- A gait trainer's pelvis box rides on two upright rods and carries two sliding hip arms. This piece joins the arms' guides to the rod sleeves.
- Datum: middle of its rear face; x sideways, z up.
- On the front: size 15 guide rails at z ±44, M4 screws at x ±130, ±190, ±250; 8 mm stop pins at x ±131.5 and ±246.5, z −31; backrest posts, M6, at (±38, ±45).
- On the rear: rod sleeves, M6, at x ±236 and ±258, z ±60; lift lug, M6, at x ±12, z 20 and 60; case ends, M4, at (±216, ±22).
- End plates at x ±276, with M5 screws 5 ahead of the datum face, z ±62. A cover of 145 inside height, with M4 screws at x 0 and ±200, also 5 ahead.
- Load: 640 N hung 264 ahead of the rails' seat, shared by arms that come in to x ±164.
- 100 a year, indoors.

Everything in the box bolts to this plate, and the rails need a flat seat, so it is milled from 6061-T6, 10 mm thick. That thickness also takes the M5 and M4 threads in its edges, in the middle of the section.

Each arm brings 320 N × 264 mm = 84 N m, which the two rails take as a pair of 960 N forces. The sleeves hold the plate 83 mm further out, so the strip behind each rail bends with 80 N m. It is 49.5 mm high, but only about 38 where a rail screw and a stop pin sit one above the other, which gives about 126 MPa. 6061-T6 yields near 275.

Two windows of 150 × 46 mm between the rails take out 0.37 kg where nothing is fastened. Their edge stays 4 mm from the inner stop pins' holes.

Rails and sleeves screw into threads in the plate. The lug, backrest posts and case ends have their own threads, so they get clearance holes. The pin holes are 0.03 mm under size for a press fit.

The part in CadQuery (millimetres):

```python
"""Back plate. The middle of its rear face, the brief's datum, lies at (0, -26, 0); y runs to the rear."""

import cadquery as cq

SKIN = 1.5
BOX_X = 288
BOX_HALF = 74
BOX_BACK = -26
END_T = 12
BACK_T = 10
TIE_Z = 62
INSIDE_X = BOX_X - END_T
GUIDE_Z = 44
GUIDE_HOLES = (130, 190, 250)
RUNNER_LENGTH = 57
ARM_T = 12
WIDTH = (-10, 40)
WIDTH_PIN = 8
WING_SCREWS = (236, 258)
CASE_X = 220
CASE_END_T = 8
COVER_SCREWS, LUG_SCREWS = (-200, 0, 200), [(x, z) for x in (-12, 12) for z in (20, 60)]
BACK_POSTS = [(x, z) for x in (-38, 38) for z in (-45, 45)]
FACE_X = 157
ARM_X = FACE_X + 11 + ARM_T / 2
PIN_PRESS = 0.03
PITCH = {4: 0.7, 5: 0.8}
CLEAR = {4: 4.5, 6: 6.6}

WING_BOLTS = [(x, z) for x in WING_SCREWS for z in (-60, 60)]
PLATE_HALF, BACK_MIDDLE = BOX_HALF - SKIN, BOX_BACK - BACK_T / 2
CASE_END_X = CASE_X - CASE_END_T / 2
CASE_BOLTS = (-22, 22)
WIDTH_STOPS = [(ARM_X + reach + s * (RUNNER_LENGTH / 2 + WIDTH_PIN / 2), -GUIDE_Z + 13) for reach, s in zip(WIDTH, (-1, 1))]


def both(spots):
    return [(s * x, z) for s in (-1, 1) for x, z in spots]


def tap(body, d, depth, face, side, spots):
    """Blind tapped holes, drilled two pitches deeper than their thread."""
    thread = face.pushPoints(spots).circle(d / 2).extrude(-side * depth, combine=False)
    core = face.pushPoints(spots).circle((d - PITCH[d]) / 2).extrude(-side * (depth + 2 * PITCH[d]), combine=False)
    return body.cut(thread).cut(core)


def make_back_plate():
    window = cq.Sketch().rect(150, 46).vertices().fillet(12)
    plate = (
        cq.Workplane("XZ", origin=(0, BOX_BACK, 0))
        .rect(2 * INSIDE_X, 2 * PLATE_HALF)
        .extrude(BACK_T)
        .pushPoints([(-125, 0), (125, 0)])
        .placeSketch(window)
        .cutBlind(BACK_T)
    )
    for d, spots in (
        (4, both([(x, z) for x in GUIDE_HOLES for z in (-GUIDE_Z, GUIDE_Z)])),
        (6, both(WING_BOLTS)),
        (CLEAR[6], BACK_POSTS + LUG_SCREWS),
        (CLEAR[4], both([(CASE_END_X, z) for z in CASE_BOLTS])),
        (WIDTH_PIN - PIN_PRESS, both(WIDTH_STOPS)),
    ):
        plate = plate.pushPoints(spots).circle(d / 2).cutBlind(BACK_T)
    for s in (-1, 1):
        end = cq.Workplane("YZ", origin=(s * INSIDE_X, BACK_MIDDLE, 0))
        plate = tap(plate, 5, 11, end, s, [(0, z) for z in (-TIE_Z, TIE_Z)])
        edge = cq.Workplane("XY", origin=(0, BACK_MIDDLE, s * PLATE_HALF))
        plate = tap(plate, 4, 8, edge, s, [(x, 0) for x in COVER_SCREWS])
    return plate


result = make_back_plate()
```
